- Joins a robot joint's reducer to the next arm section, and must release for service. 600 a year.
- Datum: the next section's face.
- Next section: a 72 mm pilot bore, 7.5 mm deep. Ten M4 hexagon screws, class 10.9, stand out of its face on an 86 mm circle, with 7 mm heads and 8 mm washers. They can be turned only from the side, with an open spanner. A radial M4 screw, 3.5 mm below the face, fixes the angle.
- Reducer: its output face is 10 mm from the datum, with a 38 mm bore and twelve M5 threads on a 52 mm circle.
- A hollow shaft, 15.04 mm outside, is pressed into the centre.
- A rubber band, stretched over a 98 mm rim, covers the screws.
- Torque: 288 N m when the brake closes.

The M4 screws can't be put in from behind, so the flange has to pass over their heads. Ten keyholes do this: the heads enter 8.5 mm openings, and an 11° twist brings the shanks to the ends of 4.5 mm slots. That twist moves each screw 8.3 mm, just enough for its washer to leave the opening.

At 5.8 kN a screw and friction of 0.15, the joint holds 374 N m against 288. Each washer bears on only about 25 mm² beside its slot, or 230 MPa. That is too near the yield of 6061, so I use 7075-T6.

The piece is turned, which keeps its 71.9 mm spigot, the boss for the reducer's bore and the shaft's bore on one axis. The rim is 3 mm thick and leaves the spanner room above it. The M5 heads sink 5 mm into the face, clear of the next section. Keyholes are milled, and the flange is anodised.

CAD program (FreeCAD, mm):

```python
"""Large output flange."""

import FreeCAD as App
import Part
from FreeCAD import Vector
from math import acos, cos, degrees, radians, sin

screw, circle, lip, lip_r, pilot, spigot, spigot_wall, twist = 4, 43, 3, 49, 36, 7, 4, 11  # keyhole coupling
hub_r, hub, boss_r, flange_screw, flange_screws, flange_circle = 38, 10, 19, 5, 12, 26  # output flange
tail = (15, 21, 4)  # encoders, and the output shaft's bearing
COUPLING_SCREWS = 10
SLIP = 0.015
SPIGOT_PLAY = 0.045
CLEARANCE = {2.5: 2.9, 3: 3.4, 4: 4.5, 5: 5.5, 6: 6.6, 8: 9, 12: 13}
COUNTERBORE = {3: 6, 4: 7.5, 5: 9.5, 6: 11, 8: 14}
X = Vector(1, 0, 0)
Z = Vector(0, 0, 1)


def polar(r, angle):
    return Vector(r * cos(radians(angle)), r * sin(radians(angle)), 0)


def ring_of(r, count, start=0):
    return [polar(r, start + k * 360 / count) for k in range(count)]


def section(*points):
    """Half section (radius, z) of a round piece; a third number on a point chamfers it."""
    corners = [Vector(p[0], 0, p[1]) for p in points]
    outline = []
    for k, p in enumerate(points):
        corner = corners[k]
        if len(p) > 2:
            before = corners[k - 1] - corner
            after = corners[(k + 1) % len(corners)] - corner
            outline.append(corner + before * (p[2] / before.Length))
            outline.append(corner + after * (p[2] / after.Length))
        else:
            outline.append(corner)
    return Part.Face(Part.makePolygon(outline + outline[:1]))


def flange_section():
    spigot_r, bore, boss = pilot - SPIGOT_PLAY, tail[0] / 2, boss_r - SLIP
    return section((bore, 0, 0.3), (pilot - spigot_wall, 0), (pilot - spigot_wall, -spigot, 0.3),
                   (spigot_r, -spigot, 0.5), (spigot_r, 0), (lip_r, 0, 0.3), (lip_r, lip, 0.3),
                   (hub_r, lip), (hub_r, hub, 0.5), (boss, hub), (boss, hub + 2, 0.4), (bore, hub + 2, 0.3))


def flange_holes():
    return ring_of(flange_circle, flange_screws, 180 / flange_screws)


def keyhole_d():
    return 8.5 if screw == 4 else 6.8


def keyhole():
    """An arc slot from angle 0 that ends in the round opening for the screw head."""
    half, head = CLEARANCE[screw] / 2, keyhole_d() / 2
    inner, outer = circle - half, circle + half

    def slot_end(r):
        # angle at which the slot's side of radius r meets the round opening
        return twist - degrees(acos((r ** 2 + circle ** 2 - head ** 2) / (2 * r * circle)))

    a, b = polar(inner, 0), polar(inner, slot_end(inner))
    c, d = polar(outer, slot_end(outer)), polar(outer, 0)
    arcs = [
        Part.Arc(a, polar(inner, slot_end(inner) / 2), b),
        Part.Arc(b, polar(circle, twist) + polar(head, twist + 90), c),
        Part.Arc(c, polar(outer, slot_end(outer) / 2), d),
        Part.Arc(d, polar(circle, 0) + polar(half, -90), a),
    ]
    face = Part.Face(Part.Wire([arc.toShape() for arc in arcs]))
    return face.extrude(Vector(0, 0, lip))


part = flange_section().revolve(Vector(0, 0, 0), Z, 360)

slot = keyhole()
for k in range(COUPLING_SCREWS):
    angle = (180 + k * 360) / COUPLING_SCREWS
    part = part.cut(slot.rotated(Vector(0, 0, 0), Z, angle))

for place in flange_holes():
    part = part.cut(Part.makeCylinder(CLEARANCE[flange_screw] / 2, hub, place, Z))
    part = part.cut(Part.makeCylinder(COUNTERBORE[flange_screw] / 2, flange_screw, place, Z))

spigot_hole = Part.makeCylinder((screw + 0.1) / 2, spigot_wall + 2,
                                Vector(pilot - spigot_wall - 1, 0, -spigot / 2), X)
part = part.cut(spigot_hole)

result = part
Part.show(result)
```
